A spray drone of 25 kg stands on two runners, and this is one of them. Datum: its middle, level with the craft's centre.

Two legs meet it 70 mm before and behind the datum. Each ends in a fitting with a 20.1 mm bore, 30 mm wide, and an M3 bolt that crosses the runner at 20 degrees from horizontal. Rubber feet, stretched over both ends of the runner, touch the ground and hold its axis 14 mm up; each is rounded by 7 mm at its tip and adds 5 mm to the length.

Full, the craft must stand on a 15 degree bank, nose down. Take its centre of mass as 522 mm up and 45 mm forward. A hard landing puts 368 N on this runner. There is room for 300 mm each way. Stubble, mud and pesticide. 6,000 a year.

On the bank the weight moves forward by 522 x tan 15 = 140 mm, plus the 45 mm it has already, so the feet must touch the ground at least 185 mm ahead of the middle. I make the runner 490 mm long. With the feet on, contact reaches 243 mm, a fair margin for rough ground.

The legs' fittings set the outside at 20 mm. For the wall, take the landing: the front foot bears 368 x (243 + 45) / 486 = 218 N, and its tip is 173 mm from the leg, which gives 38 N m. A 1.5 mm wall has a section modulus of 375 mm³, so the stress is about 100 MPa, comfortable for 6061-T6. The tube then weighs about 115 g.

It is stock tube, sawn and drilled in a jig, then anodised against pesticide. Two 3.4 mm holes cross it at ±70 mm. They lie only 20 degrees from horizontal, near the height where upward bending stresses the tube least.

The part in build123d (millimetres):

```python
"""Skid, along Y, with its middle at the origin. X runs along the bolts and Z up the legs: both are turned 20 degrees about Y from the craft's horizontal and vertical."""

import math
from build123d import *

LEG_Y = 70
DRAFT = 1
M3_CLEAR = 3.4
TUBE_D, TUBE_WALL, SKID_L = 20, 1.5, 490
CUT = Mode.SUBTRACT
X = Vector(1, 0, 0)


def slope(length, angle=DRAFT):
    return length * math.tan(math.radians(angle))


def outline(points, plane=Plane.XY, radius=0):
    """A closed sketch through the points, with rounded corners."""
    if sum(a[0] * b[1] - a[1] * b[0] for a, b in zip(points, points[1:] + points[:1])) < 0:
        points = points[::-1]
    with BuildSketch(plane) as sketch:
        Polygon(*points, align=None)
        if radius:
            fillet(sketch.vertices(), radius)
    return sketch.sketch


def oblong(x0, x1, y0, y1):
    return [(x0, y0), (x1, y0), (x1, y1), (x0, y1)]


def turned(profile, plane=Plane.XY, mode=Mode.ADD):
    """Revolves (radius, height) points about the plane's normal."""
    revolve(outline(profile, Plane(plane.origin, plane.x_dir, -plane.y_dir)), Axis(plane.origin, plane.z_dir), mode=mode)


def pin(at, way, d, length, taper=0):
    """A round boss or hole of diameter d at its start; it narrows with a positive taper."""
    plane = Plane(at, z_dir=way)
    return Solid.make_cone(d / 2, d / 2 - slope(length, taper), length, plane) if taper else Solid.make_cylinder(d / 2, length, plane)


with BuildPart() as skid:
    turned(oblong(TUBE_D / 2 - TUBE_WALL, TUBE_D / 2, -SKID_L / 2, SKID_L / 2), Plane.ZX)
    add([pin((-TUBE_D, y, 0), X, M3_CLEAR, 2 * TUBE_D) for y in (LEG_Y, -LEG_Y)], mode=CUT)

result = skid.part
```
